A tethered crawler trails a 3 mm recovery line. Some slack of that line has to stay on the rear wall, where it can't fall under the tracks.

Requirements, measured from the fixing hole and seen from behind:
- The fixing hole is an M4 thread, 9 mm deep, square to the flat rear wall.
- An eye bolt with a 17 mm base stands 12 mm to the right and 2 mm lower.
- A test plug, 16 mm across, sits 7 mm to the left and 21 mm lower. A straight hexagon key must still reach it.
- The line is threaded in by its free end and must not drop out by itself.
- Slack should rest near the fixing and not wander outward.
- Load: 20 N downward from the hanging line.
- Used under water and in grit. 25 are needed a year.

A bent rod does this in one piece. I use 4 mm stainless 316, which bears the wet and takes the M4 thread directly, with 7 mm of it in the wall.

The rod comes 9 mm out of the wall, which leaves 7 mm behind it: room for two strands of line. It then runs left and climbs 8 mm in 24, so hanging loops slide back toward the fixing. Beyond the test plug it turns down and back to the wall. This path passes above and to the left of the plug and leaves the key a straight way in.

The tip ends about 0.2 mm from the wall, too little for a 3 mm line to escape. All bends have a 6 mm radius, so one former makes them.

With 20 N at 9 mm from the wall, the thread's 3.1 mm core sees about 60 MPa from bending.

The thread alone doesn't keep the hook upright. It has no shoulder to tighten against, and line hanging to the left of the fixing unscrews it: 20 N at the top of the climb, 24 mm out, makes 0.48 N m. If the hook turns, the climb tips down and the slack slides outward. So I set it in medium-strength thread locker, which cures for a day with the hook upright before any line is hung on it. Over 7 mm of M4 thread, 0.48 N m shears the locker with 480 / (π × 4 × 7 × 2), about 2.7 MPa; such lockers hold some 8 MPa on steel and perhaps half of that on stainless. The locked thread is then twisted as well as bent: 0.48 N m puts about 82 MPa of shear on its core. Together that is √(60² + 3 × 82²), about 155 MPa, still below the 205 MPa or so at which soft 316 yields. Screw it in before the eye bolt, which would block its turn.

The part in CadQuery (millimetres):

```python
"""Line hook, in the crawler's coordinates: x to the rear, y to the right, z up. The fixing hole is at (213, -28, 114), in the rear wall at x = 213."""

import cadquery as cq

HULL_L = 426
HULL_X = HULL_L / 2
HOOK_D, HOOK_R, HOOK_THREAD = 4, 6, 7  # the M4 thread is set in medium thread locker, hook upright, before the eye bolt goes in
HOOK_PATH = [(HULL_X - HOOK_THREAD, -28, 114), (222, -28, 114), (222, -52, 122), (222, -65, 108), (215.2, -60, 76)]

line = cq.Wire.makePolygon([cq.Vector(*p) for p in HOOK_PATH]).fillet(HOOK_R)

result = cq.Workplane("YZ", origin=HOOK_PATH[0]).circle(HOOK_D / 2).sweep(line)
```
